A control lead of 8 mm and an air hose of 10 mm climb the back of a machine in an upright duct and must be led forward onto the roof. I need that last piece.

Measure from the roof's rear edge. The upright duct is 60 mm square tube, centred 120 mm behind the edge, and its top is cut at 45° to turn forward. The centre lines meet 30 mm above the roof's surface. The roof's side edge lies 5 mm inboard of the duct's centre line, so only part of your piece will rest on it. A rib crosses the roof 320 mm ahead of the rear edge; leave the lines room to turn off before it. Painted; 20 a year.

The piece continues the upright duct, so it is the same 60 x 60 outline, with a 45° cut at the rear to close the corner. A 2 mm wall leaves 56 mm inside, ample for two lines of 8 and 10 mm to round the bend without a kink.

Measured on the centre line it is 320 mm long. It bridges the 120 mm behind the roof and then lies on the plate for 200 mm. Only 25 mm of its width is over the roof, so that length is what gives the weld its hold. It stops about 120 mm short of the rib, where the lines can turn inward.

The front end is sawn square and left open as the exit. A bare sawn edge of 2 mm wall would chafe the lines where they turn inward, so it is deburred all round, and after painting 50 mm of rubber edge strip for 2 mm sheet is pushed over the upright edge on the inboard side. The bottom edge lies on the roof and leaves no room for a strip, so its inside is rounded with a file before painting. Mild steel S235 tube, cut from stock, is enough: besides the lines it only steadies the top of the upright duct, which stands on the floor.

The model, in CadQuery:

```python
"""Duct top. The origin is where the centre lines of both ducts meet, 120 behind the roof's rear edge and 30 above its surface; z runs forward and y up."""

import cadquery as cq

DUCT_TUBE = (60, 60, 2)
DUCT_RUN = 320

width, height, wall = DUCT_TUBE

bore = (
    cq.Workplane("XY", origin=(0, 0, -height))
    .rect(width - 2 * wall, height - 2 * wall)
    .extrude(DUCT_RUN + height)
    .edges("|Z")
    .fillet(wall / 2)
)

# Lower end, cut at 45 degrees about x
mitre = (
    cq.Workplane("YZ")
    .polyline([(-height, height), (height, -height), (height, -2 * height), (-height, -2 * height)])
    .close()
    .extrude(width, both=True)
)

# Not drawn: the front end is deburred, its bottom edge filed round inside, and its inboard upright edge gets a rubber strip after painting
result = (
    cq.Workplane("XY", origin=(0, 0, -height))
    .rect(width, height)
    .extrude(DUCT_RUN + height)
    .edges("|Z")
    .fillet(1.5 * wall)
    .cut(bore)
    .cut(mitre)
)
```
